The guard round a press stands on a steel table, and this is its bottom member across the front and the rear. It fits between two upright posts, 620 mm apart, each 40 mm square with 8 mm T-slots. A screw head in the post's slot can be tightened with a key through the post, on your member's centreline, 20 mm above the table.

From the middle of the length, the table has M6 threads at ±250 mm, 15 mm deep, on the same centreline. They can only be screwed from above. Door stops and clear panes attach along the member, at places that setters may adjust. The rear doors swing 2.5 mm above the member. The guard is 1205 mm high, its front and rear members lie 710 mm apart between centrelines, and someone leaning on it can push it sideways with 500 N. Forty a year, indoors, and it should look like the posts.

Adjustable fixings along the whole length call for slots, so this is a 40 x 40 slotted profile in 6063-T6, sawn to 620 mm, machined in a jig and anodised. It matches the posts and takes the same T-nuts.

Each end has an M8 thread in the profile's own core bore, which needs tapping but no drilling. That puts the screw on the centreline, where the post's slot and key hole expect it.

If the table screws' heads sat on top, they would stand proud and bear on only 0.9 mm of the slot's lip at each side. Instead, an Ø11 counterbore at ±250 mm opens the upper slot's lips, and the head bears on the slot's floor, 12.2 mm down. An M6 x 40 then grips 27.8 mm of profile and 12.2 mm of table. The 500 N push puts 250 N of shear on each screw, or 12 MPa. At the guard's top it also tips the guard: 500 N x 1205 / 710 lifts one member with 849 N, which pulls on each of its two screws with 424 N, or 21 MPa. That is little for an M6 of class 8.8.

The part in FreeCAD (millimetres):

```python
"""Low cross rail. It lies along z with +x up; the origin is at mid-length on the centreline, 20 above the table."""

import math
import FreeCAD as App
import Part
from FreeCAD import Vector

WIDTH = 700
PROFILE = 40
PROFILE_R = 3
PROFILE_CORE = 6.8
SLOT_W, SLOT_LIP, SLOT_ROOM, SLOT_DEEP = 8.2, 4, 20, 12.2
RAIL_FOOT_IN = 60  # each low rail is screwed to the table so far from its ends
SIDES = (-1, 1)
SPAN_X = WIDTH - 2 * PROFILE
Z = Vector(0, 0, 1)
NX = Vector(-1, 0, 0)
NZ = Vector(0, 0, -1)
PITCH = {3: 0.5, 4: 0.7, 5: 0.8, 6: 1, 8: 1.25, 10: 1.5, 12: 1.75, 16: 2}
CLEARANCE = {4: 4.5, 5: 5.5, 6: 6.6, 8: 9, 10: 11, 12: 13}
COUNTERBORE = {4: 8, 5: 10, 6: 11, 8: 15, 10: 18, 12: 20}


def rounded_bar(size, radius, length, x=0, y=0):
    """A square bar along z with rounded corners, centred on (x, y, 0)."""
    box = Part.makeBox(size, size, length, Vector(x - size / 2, y - size / 2, -length / 2))
    return box.makeFillet(radius, [e for e in box.Edges if e.Length > size + 1])


def profile_bar(length):
    face, lip, floor = PROFILE / 2, PROFILE / 2 - SLOT_LIP, PROFILE / 2 - SLOT_DEEP
    half = [(face + 1, SLOT_W / 2), (lip, SLOT_W / 2), (lip, SLOT_ROOM / 2), (SLOT_ROOM / 2 + 2, SLOT_ROOM / 2), (floor, floor - 2)]
    corners = half + [(x, -y) for x, y in reversed(half)]
    points = [Vector(x, y, -length / 2) for x, y in corners]
    slot = Part.Face(Part.makePolygon(points + points[:1])).extrude(Vector(0, 0, length))

    cuts = [Part.makeCylinder(PROFILE_CORE / 2, length, Vector(0, 0, -length / 2))]
    cuts += [slot.rotated(Vector(0, 0, 0), Z, 90 * i) for i in range(4)]
    cuts += [rounded_bar(6, 1, length, 15 * i, 15 * j) for i in SIDES for j in SIDES]
    return rounded_bar(PROFILE, PROFILE_R, length).cut(cuts)


def end_threads(length, size, grip):
    """Threads in an extrusion's screw ports, which need no drilling."""
    thread = math.ceil(grip + 1.5 * PITCH[size])
    return [
        Part.makeCylinder(size / 2, thread, Vector(0, 0, -length / 2), Z),
        Part.makeCylinder(size / 2, thread, Vector(0, 0, length / 2), NZ),
    ]


def rail_feet(length, size=6):
    """A screw's head passes the upper slot's lips and bears on its floor."""
    holes = []
    for s in SIDES:
        z = s * (length / 2 - RAIL_FOOT_IN)
        holes.append(Part.makeCylinder(COUNTERBORE[size] / 2, SLOT_LIP + 2, Vector(PROFILE / 2 + 1, 0, z), NX))
        holes.append(Part.makeCylinder(CLEARANCE[size] / 2, PROFILE - 2 * SLOT_DEEP + 2, Vector(PROFILE / 2 - SLOT_DEEP + 1, 0, z), NX))
    return holes


length = SPAN_X
holes = end_threads(SPAN_X, 8, 16) + rail_feet(SPAN_X)

bar = profile_bar(length).cut(holes)

result = bar
Part.show(result)
```
